One conductor per feedthrough, 2,000 a year, carrying 3 A at 5 kV from a spring contact in air to a wire in vacuum.

Zero is the outer face of the metal cap that holds it; positive runs toward the contact.

- Vacuum end: 2.4 mm across, reaching -8.9 mm, for push-on connectors.
- Cap: 0.6 mm thick, hole 2.42 mm, laser-welded to the pin without filler.
- Ceramic guide: bore 2.55 mm from 17.5 mm onward. The pin slides in it as temperatures change.
- Contact: a tube with a 1.45 mm bore and 2.1 mm outside. Its rear face must sit square at 20.8 mm, and it is welded on. Only its first 1.5 mm is unslit, and the fingers beyond must stay free.

The pin is threaded through the guide and cap, vacuum end first. The contact may push or pull with 27 N. The range is -150 to 450 °C.

At 2.4 mm across, the section is 4.52 mm², so 3 A is only 0.66 A/mm². Copper isn't needed. Stainless 304 welds well, bears the bake and comes as ground rod at the finished diameter, so only the two ends are turned.

The vacuum end is a full hemisphere of 1.2 mm radius. It finds its way through the guide and the close cap hole, and later into the connector.

At the other end a 1.42 mm spigot enters the contact with 0.03 mm of play. It is 1.5 mm long and so stops where the slit begins. Its first 0.5 mm is cut down to a 1.25 mm neck, because a corner radius left by the tool would hold the contact off its shoulder. The neck is the weakest section: 27 / 1.23 = 22 MPa. The spigot's tip has a 0.1 mm chamfer. Overall length is 31.2 mm.

The model, in build123d:

```python
"""Centre pin."""

from build123d import *

BREAK = 0.1
SHELL_L = 33.8
SOCKET_RECESS = 3.5
SOCKET_L = 9.5
SOCKET_BORE = 1.45
SOCKET_AT = SHELL_L - SOCKET_RECESS - SOCKET_L
PIN_D, PIN_OUT = 2.4, 8.9
SPIGOT_D, SPIGOT_L = SOCKET_BORE - 0.03, 1.5
NECK_D, NECK_L = 1.25, 0.5  # relief, so that the socket seats on the shoulder


def half_section(*corners):
    """Outline of a round piece from (diameter, z) corners."""
    return [(d / 2, z) for d, z in corners]


with BuildPart() as pin:
    with BuildSketch(Plane.XZ):
        with BuildLine():
            side = Polyline(*half_section(
                (PIN_D, PIN_D / 2 - PIN_OUT), (PIN_D, SOCKET_AT), (NECK_D, SOCKET_AT), (NECK_D, SOCKET_AT + NECK_L),
                (SPIGOT_D, SOCKET_AT + NECK_L), (SPIGOT_D, SOCKET_AT + SPIGOT_L), (0, SOCKET_AT + SPIGOT_L), (0, -PIN_OUT)))
            TangentArc(side @ 1, side @ 0, tangent=(1, 0))
        make_face()
    revolve(axis=Axis.Z)
    chamfer(pin.faces().sort_by(Axis.Z)[-1].edges(), BREAK)

result = pin.part
```
